Each outer leg of a small walking toy is two straws in one line, with a pivot between them. This piece is the pivot.

- It swings about 37° on an axle 6.1 mm in diameter, 100 times a minute, dry.
- Along the axle there are 4.5 mm between a spacer and a cap's flange.
- The straws have a 5.5 mm bore and a 0.25 mm wall. Their ends lie 5.2 mm from the axle's axis, on opposite sides. Their common line may lie up to 1 mm to one side of the piece's middle.
- Load with the foot held and the motor stalled in mid-swing: 3.6 N square to the leg, 35.4 mm above the axis, and 4.1 N the same way, 31.2 mm below it. It is higher near the ends of the swing.
- Straws push on by hand and come off again, without glue.
- 600 a year; storage at 50 °C.

A ring with two barbed pegs in line does the job in one piece. The ring is 4 mm wide, which leaves 0.5 mm of end play, and 9 mm outside. Its 6.4 mm bore runs on the 6.1 mm axle with 0.3 mm of play.

Each peg is 10 mm long. Its 5.65 mm shank fills the straw, and two barbs of 5.8 mm with square backs hold it.

It is printed flat in PETG, so that the layers run along both pegs, the way the leg bends. For this each peg has a flat 2.4 mm from its axis, flush with the ring's face; that puts the pegs 0.4 mm off the ring's middle.

The peg is most stressed at the first barb, where it is 5.3 mm thick. There the load gives 3.6 × 26.7 / 14.6 = 7 MPa in mid-swing, which leaves a wide margin for the higher loads near the ends.

The model, in OpenSCAD:

```openscad
// Hip.

$fn = 96;

STRAW_D = 6;
STRAW_WALL = 0.25;
STRAW_BORE = STRAW_D - 2 * STRAW_WALL;
PEG_D = STRAW_BORE + 0.1;  // it stretches the straw's cut end 1.8%
BARB_D = STRAW_BORE + 0.25;  // 4.5% at a crest only, half of where PP yields; a peg 0.15 small still grips a bore 0.05 large
PEG_FLAT = 2.4;  // from the axis to the flat that a peg is printed on
FLAT_GAIN = 0.05;  // such a peg is this much thicker, to have the girth of a round one (17.6 and 18.0 in a bore of 17.3)
BARB_H = 0.25;  // of its square back, behind which the straw closes in
BARB_LAND = 0.4;  // one bead, so that the crest prints to size
BARB_RAMP = 1;
BARB_RELIEF = 0.8;
FIRST_BARB = 3.5;  // from the straw's end
PEG_L = 10;  // to the lead-in at its tip
RING_D = 9;
RING_W = 4;
RUNNING_PLAY = 0.3;
RING_BORE = PEG_D + 2 * STRAW_WALL + RUNNING_PLAY;  // every ring runs on a straw that a cap's stem fills out to 6.1
LEAD_IN = 0.3;
NECK = 5.2;  // from a ring's axis to the shoulder that its straw stops on
PEG_RISE = PEG_FLAT - RING_W / 2;  // a peg lies this far outboard of its ring's middle, so that its flat is narrow
RIB_D = STRAW_D - 0.3;  // over the crests of ribs in a tight bore; a hip runs free and has none
TIP_D = RIB_D - 2 * STRAW_WALL;  // of a peg's tip, 0.3 under the straw's bore so that it enters easily

eps = 0.01;

// A peg along z, from the straw's end at z = 0, with a barb at its tip and one at first_barb.
module round_peg(length, first_barb, gain = 0) {
    shank = (PEG_D + gain) / 2;
    crest = (BARB_D + gain) / 2;
    tip = TIP_D / 2;
    root = crest - BARB_H;
    last_barb = length - BARB_RAMP - BARB_LAND;

    rotate_extrude()
        polygon([
            [0, 0],
            [shank, 0],
            [shank, first_barb - BARB_RELIEF],
            [root, first_barb],
            [crest, first_barb],
            [crest, first_barb + BARB_LAND],
            [root, first_barb + BARB_LAND + BARB_RAMP],
            [root, last_barb],
            [crest, last_barb],
            [crest, last_barb + BARB_LAND],
            [tip, length],
            [tip - LEAD_IN, length + LEAD_IN],
            [0, length + LEAD_IN]
        ]);
}

// A neck along x with a peg beyond it, flat underneath so that it lies on the printer's bed.
module flat_peg(neck) {
    translate([0, -STRAW_D / 2, -RING_W / 2])
        cube([neck, STRAW_D, RING_W]);
    intersection() {
        translate([neck, 0, PEG_RISE])
            rotate([0, 90, 0])
                round_peg(PEG_L, FIRST_BARB, FLAT_GAIN);
        translate([0, -STRAW_D / 2, -RING_W / 2])
            cube([neck + PEG_L + 1, STRAW_D, 2 * RING_W]);
    }
}

// The ring's bore, with a lead-in at each mouth.
module bore() {
    cylinder(h = RING_W + 2 * eps, d = RING_BORE, center = true);
    for (side = [0, 1])
        mirror([0, 0, side])
            translate([0, 0, RING_W / 2 - LEAD_IN])
                cylinder(h = LEAD_IN + eps, r1 = RING_BORE / 2, r2 = RING_BORE / 2 + LEAD_IN + eps);
}

peg_angles = [0, 180];

difference() {
    union() {
        cylinder(h = RING_W, d = RING_D, center = true);
        for (angle = peg_angles)
            rotate([0, 0, angle])
                flat_peg(NECK);
    }
    bore();
}
```
